- Forms bow, floor and stern of a fire robot's outer hull, round 40 mm of lagging.
- On the floor's lagging rests much of the weight of an inner tub, which holds two batteries of 27 kg, a coolant tank and the water monitor. The jet pushes back on the monitor with up to 3.6 kN, and points up to 55 degrees above level.
- Datum: x from the middle, y to the rear, z from the ground.
- Frame tubes: floor tubes' tops at z = 200; end tubes' inner faces at y = −740 and 787. Open top at z = 545.
- Flat hull sides: inner faces at x = ±298.
- Low at the bow, stay behind the frame's slope from (y −740, z 254) to (−686, 200).
- Through the bow, and drawn out for service: radar 120 × 76 at z 480; camera 60 diameter at z 380; lamps 44 diameter at x ±190, z 400. A 3 mm graphite sheet, glued on the bow's outer face, seals round them.
- Through the stern: pipes 88.9 diameter at x ±162.2, z 306, on which towed hoses pull with 4 kN in all, shared with a box welded on outside; tubes 6 diameter at x ±55, z 482; bosses 22 diameter at x ±130, z 490.
- Fire outside, water jets. 30 a year.

Every seam in the hull is a possible leak, so bow, floor and stern are one sheet with three bends. Besides the open top, only the two side edges, the joints to pipes and fittings and the gaps round the four sensors are left to seal.

I use 2 mm stainless 304, laser-cut with all its openings and then folded to a 3 mm inside radius. The frame carries the vehicle; the sheet carries lagging and keeps water out. There are two exceptions. Through the lagging the floor bears much of the tub's weight, with 54 kg of batteries and the monitor, and much of the jet's push downward, which at 55 degrees is 3.6 × sin 55° = 2.9 kN. A load test with both has to show that it holds. The other is the hoses' pull, and a pull test has to show that the sheet and the box outside bear it.

The sheet is 596 mm wide and fits between the side plates. Floor and ends lie against the frame's tubes, where they can be welded. At the bow a 45 degree slope, 110 mm each way, keeps the corner inside the frame's own slope.

The sensor openings have 0.5 mm play all round, because the sensors are drawn out for service. The graphite sheet on the bow closes that gap: its holes are 1 mm tighter than the sensors all round. Pipes, tubes and bosses are welded in, so their holes are closer: 89.3, 6.1 and 22.2 mm.

CAD program (OpenSCAD, mm):

```openscad
// Hull skin.

$fn = 96;
eps = 0.01;

SIDES = [1, -1];  // left, right
LEAD_IN = 0.5;  // chamfer on bores, spigots and shaft ends
SLIP = 0.2;  // play of a spigot that is welded into its hole
BEND_R = 3;
TUBE = 30;
// middles of the tubes
FRAME_X = 315;
FRAME_FRONT_Y = -755;
FRAME_REAR_Y = 802;
BOTTOM_RAIL_Z = 185;
RIM_Z = 555;
HULL_T = 2;
HULL_BOARD = 40;
TUB_T = 1.5;
GLACIS = 110;  // run and rise of the hull's sloping bow
GASKET_GAP = 6;
RIM_T = 4;
VENT_TUBE = [6, 1, 60];
STERN_VENTS = [[55, 482], [-55, 482]];
BREATHERS = [[130, 490], [-130, 490]];  // x, z in the stern: the hull's breather, and the vent for cell gas
RADAR = [120, 76];
RADAR_Z = 480;
CAMERA_D = 60;
CAMERA_Z = 380;
LAMP_D = 44;
LAMP_X = 190;
LAMP_Z = 400;
PIPE_D = 88.9;
ELBOW_R = 76.2;
TEE_REACH = 86;
PIPE_Z = 306;

HULL_X = FRAME_X - TUBE / 2;
HULL_FRONT_Y = FRAME_FRONT_Y + TUBE / 2;
HULL_REAR_Y = FRAME_REAR_Y - TUBE / 2;
HULL_FLOOR_Z = BOTTOM_RAIL_Z + TUBE / 2;
HULL_WALL = HULL_T + HULL_BOARD + TUB_T;
HULL_TOP = RIM_Z - GASKET_GAP - RIM_T;
PORT_X = TEE_REACH + ELBOW_R;
ROUND_SENSORS = [
    [0, CAMERA_Z, CAMERA_D],
    for (side = SIDES) [side * LAMP_X, LAMP_Z, LAMP_D]
];

WELD_BOSS = [[16, -3], [22, -3, LEAD_IN], [22, 0], [30, 0], [30, 18, 1], [16, 18]];  // tapped M16 x 1.5
thick = HULL_T;
half_width = HULL_X - HULL_T;

// The hull's side view, y and z, closed well above its open top.
module hull_outline() {
    top = HULL_TOP + 50;
    polygon([
        [HULL_FRONT_Y, top],
        [HULL_FRONT_Y, HULL_FLOOR_Z + GLACIS],
        [HULL_FRONT_Y + GLACIS, HULL_FLOOR_Z],
        [HULL_REAR_Y, HULL_FLOOR_Z],
        [HULL_REAR_Y, top]
    ]);
}

// The end view of the bent sheet.
module bent_section() {
    outer_r = BEND_R + thick;
    difference() {
        offset(r = outer_r) offset(delta = -outer_r) hull_outline();
        offset(r = BEND_R) offset(delta = -outer_r) hull_outline();
        translate([HULL_FRONT_Y - 10, HULL_TOP])
            square([HULL_REAR_Y - HULL_FRONT_Y + 20, 100]);
    }
}

// Seen from the front: x, z.
module sensor_openings(play = 0.5) {
    corner_r = 6;
    translate([0, RADAR_Z])
        offset(r = corner_r)
            square([for (size = RADAR) size + 2 * play - 2 * corner_r], center = true);
    for (s = ROUND_SENSORS)
        translate([s[0], s[1]]) circle(d = s[2] + 2 * play);
}

// Pipe ports, vents and breathers: x, z.
module stern_openings() {
    for (side = SIDES)
        translate([side * PORT_X, PIPE_Z]) circle(r = PIPE_D / 2 + SLIP);
    for (p = STERN_VENTS)
        translate(p) circle(d = VENT_TUBE[0] + SLIP / 2);
    for (p = BREATHERS)
        translate(p) circle(d = WELD_BOSS[1][0] + SLIP);
}

difference() {
    rotate([90, 0, 90])
        linear_extrude(height = 2 * half_width, center = true)
            bent_section();

    translate([0, HULL_FRONT_Y + HULL_WALL, 0])
        rotate([90, 0, 0])
            linear_extrude(height = HULL_WALL + eps)
                sensor_openings();

    translate([0, HULL_REAR_Y + eps, 0])
        rotate([90, 0, 0])
            linear_extrude(height = HULL_WALL + eps)
                stern_openings();
}
```
